- Clamps the incoming or outgoing line on a terminal of a 12 kV, 100 A pole-mounted cutout. The same plate serves both terminals, so 100,000 are needed a year.
- Each terminal is a flat copper pad on a steel backing strip, 30 mm wide and 4 mm thick together. An M10 bolt passes through its centre line, 13 mm from the free end. The plate lies on the copper side.
- The line comes either as a lug for an M10 stud or as bare conductor, laid along the pad beside the bolt. Bare conductor must not squeeze out sideways.
- At one terminal the bolt's head bears on the plate, at the other a spring washer and nut. The plate must not spin as they are tightened.
- On the lower terminal the pad bends toward the plate 18 mm inboard of the bolt.
- It stands in rain and salt fog.

A flat washer would let bare strands escape and would turn with the bolt. This plate is a shallow channel that straddles the pad. I stamp it from 2 mm copper, which beds on the strands and does not rust.

The lips stand 34 mm apart inside. With an inside bend radius of 2 mm, that leaves exactly 30 mm of flat, so the pad does not ride up on the corners. If the plate turns, its lips meet the pad's edges after about 8 degrees.

The lips are 7 mm high inside. With the plate level, a conductor up to 7 mm thick therefore still lies behind a lip that reaches the pad, and it has 12 mm of width between bolt and lip. One conductor alone tips the plate: laid against the bolt, a 7 mm one lifts the lip over 2 mm off the pad, and strands can escape. An offcut of the same conductor must therefore go on the bolt's other side, to keep the plate level.

The plate is 26 mm long, so it ends flush with the pad and stays 5 mm short of the lower terminal's bend. The 11 mm hole clears the M10 bolt, and its edge is 9.5 mm from the bends, so forming does not pull it oval.

The part in FreeCAD (millimetres):

```python
"""Clamp plate."""

import FreeCAD as App
import Part
from FreeCAD import Vector

M10_HOLE = 11
PAD_W = 30
PLATE_T = 2
PLATE_L = 26
PLATE_LIP = 7


def rounded(half, bottom, radius):
    """A block up to the top of the lips, with its two bottom edges along x rounded."""
    block = Part.makeBox(PLATE_L, 2 * half, PLATE_LIP - bottom, Vector(-PLATE_L / 2, -half, bottom))
    edges = [
        e for e in block.Edges
        if abs(e.CenterOfMass.x) < 1e-6 and abs(e.CenterOfMass.z - bottom) < 1e-6
    ]
    return block.makeFillet(radius, edges)


lip = PAD_W / 2 + PLATE_T
outside = rounded(lip + PLATE_T, -PLATE_T, 2 * PLATE_T)
inside = rounded(lip, 0, PLATE_T)
hole = Part.makeCylinder(M10_HOLE / 2, PLATE_T + 2, Vector(0, 0, -PLATE_T - 1))

result = outside.cut(inside).cut(hole).removeSplitter()
Part.show(result)
```
